A cap closes the rear of a robot arm's wrist, where the last joints' leads are plugged together. The arm reaches into machine tools, so coolant mist and fine chips settle on the joint between cap and wrist. This part seals it.

- Wrist: a flat milled face, 88 mm across, with an opening of 68 mm that must stay free for hands and leads.
- Cap: a flat plastic rim, from 68 to 86 mm across.
- Three M3 screws on a 78 mm circle, evenly spaced, go through the rim and draw the cap down.
- The cap comes off for service, and the seal should survive that or be quick to replace.
- 100 a year.

Both faces are flat, so a flat ring will do, and neither side needs a groove. NBR stands up to oil and coolant.

The ring is 87 mm outside, 0.5 mm inside the wrist's edge, so that it doesn't show or get wiped loose. Its hole is 68 mm and leaves the opening free. That makes a band 9.5 mm wide. The three 3.4 mm screw holes lie within it, with 2.8 mm of rubber outside each and 3.3 mm inside, so coolant can't creep in along a screw.

It is 1 mm thick, and is meant to be pressed to 0.8 mm. A fifth of its thickness evens out a printed or moulded rim, but solid NBR is too stiff for that. It takes at least 1 MPa, and several times more in so wide and thin a band; on the 2150 mm2 under the rim that is over 2 kN, which would bend the cap between three small screws. So the ring is of soft closed-cell NBR sponge, which gives as far at about 0.1 MPa, or some 70 N a screw. Nothing stops the cap at 0.8 mm, so each screw is turned 0.4 of a turn past first touch, and thread locker keeps it there.

At 100 a year it is cut from sheet by water jet, which needs no die. A laser won't do, as such sponge often holds PVC, which gives off hydrogen chloride when burnt.

CAD program (build123d, mm):

```python
"""Cap gasket. Shuts coolant and dust out of the wrist"""

from types import SimpleNamespace as Sizes
from build123d import *

CLEARANCE = {2.5: 2.9, 3: 3.4, 4: 4.5, 5: 5.5, 6: 6.6, 8: 9, 10: 11}
CAP_PCD = 78
CAP_GASKET_T = 1
SMALL = Sizes(name="small", stem=17, flats=15.5, ring_seat=16, stem_bore=13.6, bearing=(17, 26, 5), bearing_no=6803, wave=(21.4, 0.3, 40),
              tube=13, tube_bore=10, tube_bearing=(12, 21, 5), tube_bearing_no=6801, brake=(45, 14), ear=2, pcd=53, m=2.5, hex=4.5,
              spacer=(19, 12), stud=6, ring=29, pole=1.28, board=67, skirt=61, wire=5.5, plug=25, hold=8)
SIZE_17 = Sizes(no=17, rear=SMALL, shell=52, seam=12, series="hollow unit",
                flange=(84, 7), pcd=74, m=3, body=64, depth=28.5, out_z=20, in_z=-35.5, bore=19, shaft=24,
                out_d=54, out_pcd=40, out_m=3, out_n=12, pilot=46, in_d=32, in_pcd=25.5, in_m=3, grams=(680, 200, 120), catalogue=24,
                motor=60, stack=10, stack_z=-39.5, winding=4.5, air=43, rotor=33, rim=1.8, motor_grams=(138, 54), motor_nm=0.5, rpm=4000, amps=5.5, slots=18, poles=20, leads=3.5,
                case=68, case_flange=3, wall_z=(-55.5, -63), lead_r=26, hub_l=16, collar=8, brake="light", brake_nm=0.4,
                disc=88, disc_z=28, spoke=(24.5, 7.5), radial=(4, 12, 8), screws=(16, 12),
                cable=5, ratio=120, speed=200, rated=39, peak=54)
CUT = Mode.SUBTRACT
CAP_SEAT_R = SIZE_17.shell - 7.5

with BuildPart() as gasket:
    with BuildSketch():
        Circle(CAP_SEAT_R - 1)
        Circle(SIZE_17.case / 2, mode=CUT)
        with PolarLocations(CAP_PCD / 2, 3):
            Circle(CLEARANCE[3] / 2, mode=CUT)
    extrude(amount=CAP_GASKET_T)

result = gasket.part
```
